This clamping screw works in a rail terminal block. Its tip stays on a copper bar while a threaded steel yoke climbs it. Heights are measured up from the bar's top, on the screw's axis.

- Yoke: M3.5 x 0.6 thread, 2.1 mm deep. Its lower face travels from 0.1 mm (open) to 4.8 mm (shut).
- Housing: a 3.8 mm hole from 9.3 to 10.4 mm, then a 5.6 mm bore. A plastic rim with a 4.7 mm hole closes the bore at 15.2 mm.
- The screw must find the yoke's thread unseen from above. Unscrewed too far, it must idle without forcing the rim, and start again when turned in.
- The head must never seat on the housing.
- Driver: 0.8 x 4 mm flat blade, up to 1.6 N·m by hand.
- Dry indoor cabinet; 4,000,000 a year.

At 1.6 N·m the 2.76 mm core of an M3.5 thread sees 16T/(πd³) = 390 N/mm² of shear, equal to about 670 N/mm² in tension. Soft heading wire would twist, so I use 23MnB4, hardened and tempered after forming, then zinc plated.

The tip is plain, 2.7 mm across and 0.8 mm long. It slips inside the yoke's thread and centres the screw. Full thread starts at 1.2 mm, so with the yoke fully open the screw rises only about 0.9 mm before its thread runs out and it idles. The head's top is at 13.8 mm, 1.4 mm below the rim, so it never pushes there.

The thread ends at 9 mm, above the 6.9 mm that the shut yoke reaches. The head starts at 11 mm, 0.6 mm clear of the shoulder in the bore. At 5.4 mm across it fits the bore but not the rim.

Cold heading from 3.1 mm wire and thread rolling waste almost no steel. The slot is 0.9 mm wide.

CAD program (FreeCAD, mm):

```python
"""Screw."""

import math

import FreeCAD as App
import Part
from FreeCAD import Vector

THREAD = 3.5
SHANK_L, THREAD_L, WIRE_D, NECK_R = 11, 9, 3.1, 0.2
PILOT_D, PILOT_L, PILOT_R, THREAD_Z = 2.7, 0.8, 0.2, 1.2  # the plain tip finds the yoke's thread and idles in it past open
HEAD_D, HEAD_H, HEAD_R = 5.4, 2.8, 0.2
SLOT_W, SLOT_DEEP = 0.9, 1.2  # for an ISO 2380 blade 0.8 x 4


def line(*points):
    return Part.makePolygon([Vector(x, 0, z) for x, z in points]).Edges


def quarter(x, z, r, start):
    """Quarter circle about (x, z), from the start angle in degrees."""
    angles = [math.radians(start + a) for a in (0, 45, 90)]
    points = [Vector(x + r * math.cos(a), 0, z + r * math.sin(a)) for a in angles]
    return [Part.Arc(*points).toShape()]


top = SHANK_L + HEAD_H
profile = Part.Wire(
    line((0, 0), (PILOT_D / 2 - PILOT_R, 0))
    + quarter(PILOT_D / 2 - PILOT_R, PILOT_R, PILOT_R, 270)
    + line(
        (PILOT_D / 2, PILOT_R),
        (PILOT_D / 2, PILOT_L),
        (THREAD / 2, THREAD_Z),
        (THREAD / 2, THREAD_L),
        (WIRE_D / 2, THREAD_L),
        (WIRE_D / 2, SHANK_L - NECK_R),
    )
    + quarter(WIRE_D / 2 + NECK_R, SHANK_L - NECK_R, NECK_R, 90)
    + line((WIRE_D / 2 + NECK_R, SHANK_L), (HEAD_D / 2 - HEAD_R, SHANK_L))
    + quarter(HEAD_D / 2 - HEAD_R, SHANK_L + HEAD_R, HEAD_R, 270)
    + line((HEAD_D / 2, SHANK_L + HEAD_R), (HEAD_D / 2, top - HEAD_R))
    + quarter(HEAD_D / 2 - HEAD_R, top - HEAD_R, HEAD_R, 0)
    + line((HEAD_D / 2 - HEAD_R, top), (0, top), (0, 0))
)
screw = Part.Face(profile).revolve(Vector(0, 0, 0), Vector(0, 0, 1), 360)
slot = Part.makeBox(2 * HEAD_D, SLOT_W, 2 * SLOT_DEEP, Vector(-HEAD_D, -SLOT_W / 2, top - SLOT_DEEP))

result = screw.cut(slot)
Part.show(result)
```
